Flange bearings on a food conveyor must not sit flat on the frame, where water and scraps would lodge behind them. A spacer goes on each of their bolts.

- M10 bolts, two per bearing. Clamping force up to 15 kN each.
- One face meets the bearing's 31 mm wide lug, which is 14 mm thick.
- The other meets either an 8 mm plate with a tapped hole or a 2.7 mm sheet with a slot 11 mm wide, along which the bearing is adjusted.
- Rinsing gap behind the bearing: at least 12 mm.
- On the sheet the bolts are 45 mm long, and must also pass a 2 mm washer and fill a 10 mm nut.
- 480 a year.

The bolt sets the upper limit on length: 45 - 2 - 14 - 2.7 - 10 leaves 16.3 mm. I take 16 mm, well over the gap that rinsing needs.

The slot sets the diameter. A 20 mm ring overlaps an 11 mm slot by 4.5 mm on each side, less a 0.5 mm chamfer, and stays within the lug. The 11 mm bore passes an M10 bolt freely. Over the slot about 87 mm² of the end face bears, so 15 kN presses on it with about 170 MPa, still under the yield of stainless 304.

The ring is drilled, parted off and faced from round bar. Its smooth round outside lets water run off, and both ends are alike, so it cannot go on the wrong way.

The part in CadQuery (millimetres):

```python
"""Bearing spacer."""

import cadquery as cq

STANDOFF_CHAMFER = 0.5
BEARING_SPACER_D = 20
BEARING_SPACER_LEN = 16
HEX = {4: (7, 2.8, 3.2, 4.5, 3.3), 8: (13, 5.3, 6.8, 9, 6.8), 10: (16, 6.4, 8.4, 11, 8.5)}
M10_HOLE = HEX[10][3]
outer = BEARING_SPACER_D
bore = M10_HOLE
length = BEARING_SPACER_LEN

result = (
    cq.Workplane("XY")
    .circle(outer / 2)
    .extrude(length)
    .edges("%CIRCLE")
    .chamfer(STANDOFF_CHAMFER)
    .faces(">Z")
    .workplane()
    .hole(bore)
)
```
